Housing of a coin hopper. Datum: centre of the base, z up; mm.

- Holds a platform, 124.6 x 114, sloping 25° down toward +x, top at z 87 at x 0. Upright 2.9 screws enter at x -48.7, z 103.5 and x 50.1, z 57.5, at y ±37.
- Coins leave through the -y wall, 47.4 wide, 10 below the slope, centred 4.5 downhill. A chute there has two screws 61 apart, 5.8 below the slope and 8.7 above its foot, and takes 100 N, 28.5 out.
- A 115.8 square bracket inside, turned any of four ways, has half-round lugs (R3.3, z 9.4, ±40) and a 13.5 peg (z 11.5).
- On the -x wall a lock button with a 3.2 web travels 5 down; its outer plate ends at z 93, its spring stands at z 90. A plug needs y 37 to 52, z 51 to 81.
- A label on the +x wall needs 90 x 23, centred at z 41.
- Coins weigh 45 N. 50,000 a year.

Openings are needed in all four walls, so this is an ABS moulding with a slide on each side. The slides let the outside stay 121 mm square without draft. The inside drafts 0.55 degrees toward the top, so the wall grows from 2.2 mm at the open base to about 3.3 mm at the high edge.

Every wall has the same round hole between two half-round ones, which gives the four directions. The lugs hold the body down by the holes' round lower edges, and a bevel leads a finger to the peg.

The platform's bosses are 9 mm deep and tied to the wall by 2.2 mm ribs. The chute's 100 N pulls each of its screws with about 100 × 28.5 / 8.7 / 2 = 164 N, so thick pads back them.

The button's slot weakens the high wall. A 90 mm rib outside, its top at z 88, stiffens it and stops the button after 5 mm.

CAD program (FreeCAD, mm):

```python
"""Body."""

import FreeCAD as App
import Part
from FreeCAD import Vector
from math import copysign, radians, tan

WALL, DRAFT, LEAST_DRAFT = 2.5, 1, 0.55
PILOT = 2.3
BOSS = 6.4
BODY, CORNER, BODY_WALL, SLOPE, DECK_Z = 121, 5, 2.2, 25, 87
CATCH_D, CATCH_Z = 14, 11.5
LUG_R, LUG_Z, LUG_PITCH = 3.5, 9.5, 80
LABEL, LABEL_Z = (90, 23), 41
LOCK_SLOT, LOCK_SEAT, LOCK_LOW, LOCK_TRAVEL = 3.4, 90, 93, 5
LOCK_W = 14
LOCK_RIB_L, LOCK_RIB_T, LOCK_RIB_H, LOCK_RIB_TOP, LOCK_STOP = 90, 3, 4, 112, LOCK_LOW - LOCK_TRAVEL
FLOOR = -10  # of the coin track
EXIT_X = 4.5
EXIT_W = 47.4
SILL = FLOOR - 0.5
CHUTE_PITCH = 61
CHUTE_SCREW_Z = -5.8
DECK_SCREWS = [(x, y) for x in (-52, 57) for y in (-37, 37)]
DECK_SEAT = -3.8
DECK_PAD = 2
BOARD_Y = 52
HOST_PLUG, PLUG_WINDOW = (-46.8, 76), (15, 30)  # JST XA: nine ways at 2.5 mm, keyed and latching; the window leaves room for a fingertip
DECK = App.Placement(Vector(0, 0, DECK_Z), App.Rotation(Vector(0, 1, 0), SLOPE))
X, Y, Z = Vector(1, 0, 0), Vector(0, 1, 0), Vector(0, 0, 1)


def block(x0, x1, y0, y1, z0, z1):
    return Part.makeBox(x1 - x0, y1 - y0, z1 - z0, Vector(x0, y0, z0))


def above_deck(offset=0):
    """All the room above the deck's plane, moved along its normal by the offset."""
    space = block(-1.5 * BODY, 1.5 * BODY, -1.5 * BODY, 1.5 * BODY, offset, offset + BODY)
    space.Placement = DECK
    return space


def outline(length, width, z, radius=0):
    """A centred rectangle at height z, with round corners if a radius is given."""
    x, y = length / 2 - radius, width / 2 - radius
    corners = [Vector(x, y, z), Vector(-x, y, z), Vector(-x, -y, z), Vector(x, -y, z)]
    if not radius:
        return Part.makePolygon(corners + corners[:1])
    arcs = [Part.makeCircle(radius, at, Z, 90 * k, 90 * (k + 1)) for k, at in enumerate(corners)]
    edges = []
    for arc, following in zip(arcs, arcs[1:] + arcs[:1]):
        start = arc.valueAt(arc.LastParameter)
        end = following.valueAt(following.FirstParameter)
        edges += [arc, Part.makeLine(start, end)]
    return Part.Wire(edges)


def drafted(length, width, height, draft, radius=0):
    """A centred block that stands on the XY plane and narrows upwards."""
    inset = height * tan(radians(draft))
    top_radius = radius - inset if radius else 0
    return Part.makeLoft(
        [
            outline(length, width, 0, radius),
            outline(length - 2 * inset, width - 2 * inset, height, top_radius),
        ],
        True,
        True,
    )


SEATS = [DECK.multVec(Vector(x, y, DECK_SEAT)) for x, y in DECK_SCREWS]
CHUTE_SCREWS = [(s * CHUTE_PITCH / 2, CHUTE_SCREW_Z) for s in (-1, 1)]

wall = -BODY / 2

# screw bosses for the chute and under the platform
chute_points = [DECK.multVec(Vector(EXIT_X + x, wall, z)) for x, z in CHUTE_SCREWS]
bosses = []
for at in chute_points:
    r = BOSS / 2
    left, right = at - X * r, at + X * r
    arc = Part.Arc(left, at - Z * r, right).toShape()
    sides = Part.makePolygon([right, right + Z * 10, left + Z * 10, left])
    bosses.append(Part.Face(Part.Wire([arc] + sides.Edges)).extrude(Y * 7.5))
for x, y, z in SEATS:
    edge = copysign(BODY / 2, x)
    r = (BOSS + 0.3) / 2
    post = Part.makeCone(r, r - 9 * tan(radians(DRAFT)), 9, Vector(x, y, z - DECK_PAD), Vector(0, 0, -1))
    web = drafted(abs(edge - x), 2.2, 8, DRAFT)
    web.Placement = App.Placement(Vector((x + edge) / 2, y, z - DECK_PAD), App.Rotation(X, 180))
    bosses += [post, web]
bosses = bosses[0].multiFuse(bosses[1:]).cut(above_deck(-WALL))

room = BODY - 2 * BODY_WALL
inside = drafted(room, room, 125, LEAST_DRAFT, CORNER - BODY_WALL).cut(bosses)

body = block(-BODY / 2, BODY / 2, -BODY / 2, BODY / 2, 0, 120)
uprights = [e for e in body.Edges if abs(e.Vertexes[0].Z - e.Vertexes[1].Z) > 1]
body = body.makeFillet(CORNER, uprights).cut(above_deck()).cut(inside)

# catch holes and lug pockets, the same on each wall
catch_at = Vector(0, wall, CATCH_Z)
catch = Part.makeCylinder(CATCH_D / 2, 3, catch_at, Y)
catch_rim = Part.makeCone(CATCH_D / 2 + 1.3, CATCH_D / 2 - 0.2, 1.5, catch_at, Y)
sockets = catch.fuse(catch_rim)
for x in (-LUG_PITCH / 2, LUG_PITCH / 2):
    left, right = Vector(x - LUG_R, wall, LUG_Z), Vector(x + LUG_R, wall, LUG_Z)
    arc = Part.Arc(left, Vector(x, wall, LUG_Z - LUG_R), right).toShape()
    lug = Part.Face(Part.Wire([arc, Part.makeLine(right, left)])).extrude(Y * 3)
    sockets = sockets.fuse(lug)
for k in range(4):
    body = body.cut(sockets.rotated(Vector(0, 0, 0), Z, 90 * k))

body = body.cut(
    block(BODY / 2 - 0.5, BODY / 2, -LABEL[0] / 2, LABEL[0] / 2, LABEL_Z - LABEL[1] / 2, LABEL_Z + LABEL[1] / 2)
)
coin_exit = block(EXIT_X - EXIT_W / 2, EXIT_X + EXIT_W / 2, wall, wall + 3.5, SILL, -SILL)
coin_exit.Placement = DECK
body = body.cut(coin_exit)
for at in chute_points:
    body = body.cut(Part.makeCylinder(PILOT / 2, 8, at, Y))
for x, y, z in SEATS:
    r = (PILOT + 0.1) / 2
    body = body.cut(Part.makeCone(r, r - 9 * tan(radians(LEAST_DRAFT)), 9, Vector(x, y, z - DECK_PAD - 9), Z))

body = body.cut(block(wall, wall + 4, -LOCK_SLOT / 2, LOCK_SLOT / 2, LOCK_SEAT, 120))  # lock button's slot

# ribs stiffen the slotted wall and stop the button
outwards = App.Rotation(Y, -90)
stop_rib = drafted(LOCK_RIB_T, LOCK_RIB_L, LOCK_RIB_H + 0.5, LEAST_DRAFT)
stop_rib.Placement = App.Placement(Vector(wall, 0, LOCK_STOP - LOCK_RIB_T / 2), outwards)
body = body.fuse(stop_rib)
for s in (-1, 1):
    side_rib = drafted(LOCK_RIB_TOP - LOCK_STOP + 1, LOCK_RIB_T, LOCK_RIB_H, LEAST_DRAFT)
    side_rib.Placement = App.Placement(
        Vector(wall, s * (LOCK_W / 2 + LOCK_RIB_T), (LOCK_STOP - 1 + LOCK_RIB_TOP) / 2), outwards
    )
    body = body.fuse(side_rib)

body = body.cut(
    block(wall, wall + 3.5, BOARD_Y - PLUG_WINDOW[0], BOARD_Y, HOST_PLUG[1] + 5 - PLUG_WINDOW[1], HOST_PLUG[1] + 5)
)  # window for the host's plug

result = body.removeSplitter()
Part.show(result)
```
